- Upright between the base and the height-adjustable head of a mist stand. Datum: its foot on the axis, z = 0, +x forward.
- Foot: held on the base by a flange plate that is cut to suit.
- Top, at z = 972: takes a plastic bush of 38.7 mm, 38 deep. Below it a guide ring of 38.6 mm slides in the bore.
- Two lines of 6 mm and one of 8 enter from +x at z = 338, 358 and 370.
- Rear, 20 degrees round toward +y: a clamp knob's boss with an 8 mm pilot at z = 957, and an M3 stop screw at z = 941.
- A cover's slot, 46 mm wide, passes round it.
- Bending: up to 25 N·m at the foot, from a push at the head 1446 mm up.
- The stand is top-heavy: 0.6 kg at most.
- Indoors, now and then damp; 300 a year.

Ring and bush set the bore at 39 mm, and the slot leaves room for an outside of 42. That is a stock tube with a 1.5 mm wall. In 6061 aluminium it weighs 0.5 kg; in steel it would be 1.5 and break the limit.

At the foot, 25 N·m over a section modulus of 1870 mm³ is 13 MPa. The lines' port is the weakest place. It is a slot 56 high and 26 wide, centred at z = 351, and cuts the front wall only. About 19 N·m is left there, on some 920 mm³: 21 MPa, still low.

The tube is sawn to 972 mm and the port is milled. Its round ends leave no corner to start a crack. The holes for boss and stop screw go through the rear wall alone. The boss's is 8.2 mm, so its pilot locates it for welding, and the M3 thread is cut in the wall.

The model, in CadQuery:

```python
"""Pole."""

import cadquery as cq

PILOT_PLAY = 0.2  # round the pilots that locate pieces for welding
BASE_TOP = 54
POLE_D, POLE_WALL = 42, 1.5
POLE_TOP = 1026
POLE_L = POLE_TOP - BASE_TOP
KNOB_Z, KNOB_TURN = 1011, -20  # at the rear, turned a little toward +y
KNOB_PILOT_D = 8
HOSE_PORT_Z, HOSE_PORT_W, HOSE_PORT_H = 405, 26, 56  # the hoses enter the pole here
KEY_Z = 995
KEY_THREAD = 3

hose_port = (
    cq.Workplane("YZ", origin=(0, 0, HOSE_PORT_Z - BASE_TOP))
    .slot2D(HOSE_PORT_H, HOSE_PORT_W, 90)
    .extrude(POLE_D)
)

knob_holes = (
    cq.Workplane("YZ", origin=(-POLE_D / 2, 0, -BASE_TOP))
    .moveTo(0, KNOB_Z)
    .circle((KNOB_PILOT_D + PILOT_PLAY) / 2)
    .moveTo(0, KEY_Z)
    .circle(KEY_THREAD / 2)  # M3
    .extrude(POLE_D / 4)
    .rotate((0, 0, 0), (0, 0, 1), KNOB_TURN)
)

pole = (
    cq.Workplane("XY")
    .circle(POLE_D / 2)
    .circle(POLE_D / 2 - POLE_WALL)
    .extrude(POLE_L)
    .cut(hose_port)
    .cut(knob_holes)
)

result = pole
```
